Needed: the last straight section of a drone's right wing, 60 a year. Datum in mm: y outboard from the centreline, x aft and z up from the leading edge.

It fills y 738 to 950 between two neighbouring sections. The profile is NACA 4412, chord 165 falling to 149.5, incidence 0.9 falling to 0.4 degrees. A 10 carbon spar runs through at x 38, z 4.7 and takes the bending. A 2 diameter pin at mid-thickness clocks each joint, at x 106 inboard and x 108 outboard.

The aileron fills the space behind its hinge line at x 118, z 2.9. It has a round nose of radius 6.1 inboard and 4.4 outboard, and swings 22 degrees up and 28 down. Its 3 diameter hinge rod needs a support at the inboard end, no more than 5 thick.

Lift on this section reaches 17 N. Every gram out here slows the roll.

The spar takes the bending, so the section only has to hold its shape and carry twist. Foaming PLA with a 0.8 mm skin, two printed beads, does that at half the weight of plain PLA. The piece prints standing on its inboard rib, which keeps the profile true and needs no support.

Inside, a web and a sleeve hold the spar in a bore 0.3 mm over size. The outboard end stays open and the inboard rib has a 50 × 9 mm window, both to save weight.

The cove behind follows the aileron's nose with 0.6 mm of gap and has a 1 mm wall. Its lips are short, so the aileron reaches full throw. A lug 4.8 mm thick at the inboard end carries the hinge rod. Each clocking pin has its own small boss; the outboard one grows out of the cove wall at 45 degrees, so it also prints unsupported.

CAD program (CadQuery, mm):

```python
"""Outer wing right.

x runs forward from the leading edge, so all places aft of it are negative.
The section is drawn at positive y, as for the left wing, and mirrored to negative y at the end.
"""

import math
import cadquery as cq

TUBE_PLAY = 0.3  # printed bore over a carbon tube
GLUE_GAP = 0.1
LEAD_IN = 0.4
HALF_SPAN = 1010.5
ROOT_CHORD, TIP_CHORD = 220, 145
THICKNESS, CAMBER, CAMBER_AT = 0.12, 0.04, 0.4  # NACA 4412
ROOT_INCIDENCE, TIP_INCIDENCE = 2.8, 0.2
TRAILING_EDGE = 1
SKIN, RIB = 0.8, 1.2  # two beads
COVE_WALL = 1
OUTER_Y, TIP_Y = 738, 950  # joints between printed sections
SPAR = (-38, 4.7, 10)
WIRE_Z = 4
WING_PINS = {OUTER_Y: (-106, -111), TIP_Y: (-108, -113)}
PIN_OUT, PIN_BOSS = 2.7, 3  # how far a pin stands out of its joint, and its boss about its axis
HINGE_X, HINGE_Z = -118, 2.9
HINGE_ROD = 3
HINGE_GAP = 0.6
LUG_T = 4.8
LUG_W = 6.4
PIN_D = 2
PIN_L = 8


def block(x, y, z):
    """A block between two values on each axis."""
    size = (abs(x[1] - x[0]), abs(y[1] - y[0]), abs(z[1] - z[0]))
    return cq.Workplane("XY").box(*size).translate((sum(x) / 2, sum(y) / 2, sum(z) / 2))


def cone(a, b, d_a, d_b=None):
    """A cylinder from point a to point b, or a cone if it has two diameters."""
    a, b = cq.Vector(*a), cq.Vector(*b)
    way = b - a
    if d_b is None:
        solid = cq.Solid.makeCylinder(d_a / 2, way.Length, a, way)
    else:
        solid = cq.Solid.makeCone(d_a / 2, d_b / 2, way.Length, a, way)
    return cq.Workplane(obj=solid)


def prism(points, z):
    """An outline in plan, between two heights."""
    return cq.Workplane("XY", origin=(0, 0, z[0])).polyline(points).close().extrude(z[1] - z[0])


def span_bore(body, x, z, y, d):
    """A bore along the span with a lead-in at its first end."""
    lead_end = y[0] + math.copysign(LEAD_IN, y[1] - y[0])
    return (
        body
        .cut(cone((x, y[0], z), (x, y[1], z), d))
        .cut(cone((x, y[0], z), (x, lead_end, z), d + 2 * LEAD_IN, d))
    )


def wing_station(y):
    """Chord and incidence at y."""
    share = y / HALF_SPAN
    return ROOT_CHORD + (TIP_CHORD - ROOT_CHORD) * share, ROOT_INCIDENCE + (TIP_INCIDENCE - ROOT_INCIDENCE) * share


def foil_point(y, t):
    """The NACA four-digit outline: t is the root of the share of the chord, negative on the underside."""
    chord, incidence = wing_station(y)
    u = t * t
    half = 5 * THICKNESS * chord * (0.2969 * abs(t) - 0.126 * u - 0.3516 * u**2 + 0.2843 * u**3 - 0.1036 * u**4) + TRAILING_EDGE * u / 2
    mean = CAMBER * chord * (1 - ((u - CAMBER_AT) / (CAMBER_AT if u < CAMBER_AT else 1 - CAMBER_AT)) ** 2)
    return cq.Vector(-u * chord, y, mean - u * chord * math.tan(math.radians(incidence)) + math.copysign(half, t))


def foil_heights(y, x):
    """Underside and top at x."""
    t = math.sqrt(-x / wing_station(y)[0])
    return foil_point(y, -t).z, foil_point(y, t).z


def foil_sides(y, wall, steps):
    """Top and underside from the nose to the trailing edge, or the inside of a skin of that wall."""
    end = 1
    while wall and (foil_point(y, end) - foil_point(y, -end)).z < 2 * wall + TRAILING_EDGE:
        end -= 0.0005

    def inset(t):
        way = (foil_point(y, t + 1e-5) - foil_point(y, t - 1e-5)).normalized()
        return foil_point(y, t) + cq.Vector(-way.z, 0, way.x) * wall

    sides = []
    for side in (1, -1):
        step = side * end / steps
        places = [k * step for k in range(steps + 1)]
        ways = [(inset(t + 1e-3) - inset(t - 1e-3)) * (step / 2e-3) for t in (places[0], places[-1])]
        sides.append(
            cq.Edge.makeSpline(
                [inset(t) for t in places],
                tangents=ways,
                parameters=[float(k) for k in range(steps + 1)],
                scale=False,
            )
        )
    return sides


def foil(y, wall=0):
    top, under = foil_sides(y, wall, 8)
    return cq.Wire.assembleEdges([top, cq.Edge.makeLine(top.endPoint(), under.endPoint()), under])


def panel(y0, y1, wall=0):
    return cq.Workplane(obj=cq.Solid.makeLoft([foil(y, wall) for y in (y0, y1)], True))


def nose_radius(y, hinge_x):
    under, top = foil_heights(y, hinge_x)
    return (top - under) / 2


def cove(body, y0, y1, wall=0):
    """Cuts away what a control surface takes, with lips short enough for its throw."""
    x, z = HINGE_X, HINGE_Z
    r0, r1 = (nose_radius(y, x) for y in (y0, y1))
    lip0, lip1 = (x + 0.3 * r + 2.2 + wall for r in (r0, r1))
    return (
        body
        .cut(prism([(lip0, y0), (lip1, y1), (x - 120, y1), (x - 120, y0)], (-30, 30)))
        .cut(cone((x, y0, z), (x, y1, z), 2 * (r0 + HINGE_GAP + wall), 2 * (r1 + HINGE_GAP + wall)))
    )


def tube_web(body, tube, y0, y1, wall=SKIN):
    """Leaves a shear web and a sleeve for a carbon tube standing in a section's hollow."""
    x, z, d = tube[0], tube[1], tube[2] + TUBE_PLAY + 2 * wall
    return (
        body
        .cut(block((x - wall / 2, x + wall / 2), (y0 - 1, y1 + 1), (-30, 30)))
        .cut(cone((x, y0 - 1, z), (x, y1 + 1, z), d))
    )


def tube_bore(body, tube, y0, y1):
    return span_bore(body, tube[0], tube[1], (y0, y1), tube[2] + TUBE_PLAY)


def rib_window(body, x, z, length, height, y0, thickness=RIB):
    window = cq.Workplane("XZ", origin=(x, y0, z)).slot2D(length, height).extrude(-(thickness + 0.5))
    return body.cut(window)


def wing_pin_at(joint):
    x = WING_PINS[joint][0]
    return x, sum(foil_heights(joint, x)) / 2


def pin_boss(body, joint, outboard=False):
    """Leaves a pin's boss in a section's hollow: it stands on the outboard section's rib, and grows out of a web in the inboard one."""
    x, web = WING_PINS[joint]
    edge, foot = x + math.copysign(PIN_BOSS, x - web), joint + PIN_OUT - PIN_L - RIB
    if outboard:
        return body.cut(block((web, edge), (joint, joint + PIN_OUT + 0.3 + RIB), (-30, 30)))
    return body.cut(prism([(web, foot - abs(edge - web)), (edge, foot), (edge, joint + 2), (web, joint + 2)], (-30, 30)))


def joint_pin_hole(body, x, z, joint, outboard=False):
    end = joint + PIN_OUT + 0.4 if outboard else joint + PIN_OUT - PIN_L
    return span_bore(body, x, z, (joint, end), PIN_D + 2 * GLUE_GAP)


def make_outer_wing_left():
    reach = nose_radius(OUTER_Y, HINGE_X) + HINGE_GAP + SKIN / 2

    hollow = panel(OUTER_Y + RIB, TIP_Y + 1, SKIN)
    hollow = cove(hollow, OUTER_Y, TIP_Y + 2, COVE_WALL)
    hollow = tube_web(hollow, SPAR, OUTER_Y, TIP_Y + 1)
    hollow = pin_boss(hollow, OUTER_Y, outboard=True)
    hollow = pin_boss(hollow, TIP_Y)

    section = panel(OUTER_Y, TIP_Y)
    section = cove(section, OUTER_Y - 1, TIP_Y + 1)
    # The lug for the hinge rod, at the section's inboard end
    section = section.union(
        block((HINGE_X, HINGE_X + reach), (OUTER_Y, OUTER_Y + LUG_T), (HINGE_Z - LUG_W / 2, HINGE_Z + LUG_W / 2))
    ).union(cone((HINGE_X, OUTER_Y, HINGE_Z), (HINGE_X, OUTER_Y + LUG_T, HINGE_Z), LUG_W))
    section = section.cut(hollow)
    section = tube_bore(section, SPAR, OUTER_Y, TIP_Y + 1)
    section = span_bore(section, HINGE_X, HINGE_Z, (OUTER_Y + LUG_T, OUTER_Y - 1), HINGE_ROD + 2 * GLUE_GAP)
    section = rib_window(section, -75, WIRE_Z, 50, 9, OUTER_Y)
    section = joint_pin_hole(section, *wing_pin_at(OUTER_Y), OUTER_Y, outboard=True)
    section = joint_pin_hole(section, *wing_pin_at(TIP_Y), TIP_Y)
    return section


part = make_outer_wing_left()

result = part.mirror("XZ")
```
